Behind the front cover of an outdoor inverter sits a 3.5-inch touch screen, carried by its circuit board. Something soft must fill the gap between the screen's rim and the metal cover, so that the two never touch or rattle.

- The cover's opening is 77 × 52 mm with corners of R1.5. All places are measured from its middle.
- The screen's case is 84 × 57 mm, on the same middle. Its front lies 1 mm behind the cover's rear face.
- A lens of 76 × 51 mm on the screen stands in the opening and must stay free.
- A key opening begins 30.6 mm below the middle, and the collars of light pipes 35 mm above it.
- A film outside the cover already keeps water out.
- The part has to stay on the cover while the display is fitted.
- Outside air ranges from -40 to 60 °C.
- 50,000 are needed a year.

This part cushions and need not seal, so a flat frame of soft adhesive foam is enough. It is cut on a steel-rule die and stuck to the cover's rear before the display goes in.

The foam is 1.5 mm thick and the gap is 1 mm, so it is squeezed by 33%. That keeps it in contact with the rim while the screen and cover stay apart.

Its opening matches the cover's, 77 × 52 mm, and leaves the lens free. Outside it measures 86 × 59 mm, 1 mm beyond the screen's case on every side, so a screen that sits slightly off centre still meets foam along its whole rim. The strips are 4.5 mm wide at the sides and 3.5 mm above and below. The lower one ends 1.1 mm short of the nearest key opening, so it cannot drag on the key.

CAD program (build123d, mm):

```python
"""Screen gasket. Stuck into the cover; the screen's rim presses into it, and touches no metal."""

from build123d import *

SCREEN_W = 77
SCREEN_H = 52
WINDOW_R = 1.5
SCREEN_GASKET, SCREEN_GASKET_T = (86, 59), 1.5  # foam between the screen's rim and the cover, squeezed 33%
CUT = Mode.SUBTRACT

with BuildPart() as gasket:
    with BuildSketch():
        RectangleRounded(*SCREEN_GASKET, WINDOW_R)
        RectangleRounded(SCREEN_W, SCREEN_H, WINDOW_R, mode=CUT)
    extrude(amount=SCREEN_GASKET_T)

result = gasket.part
```
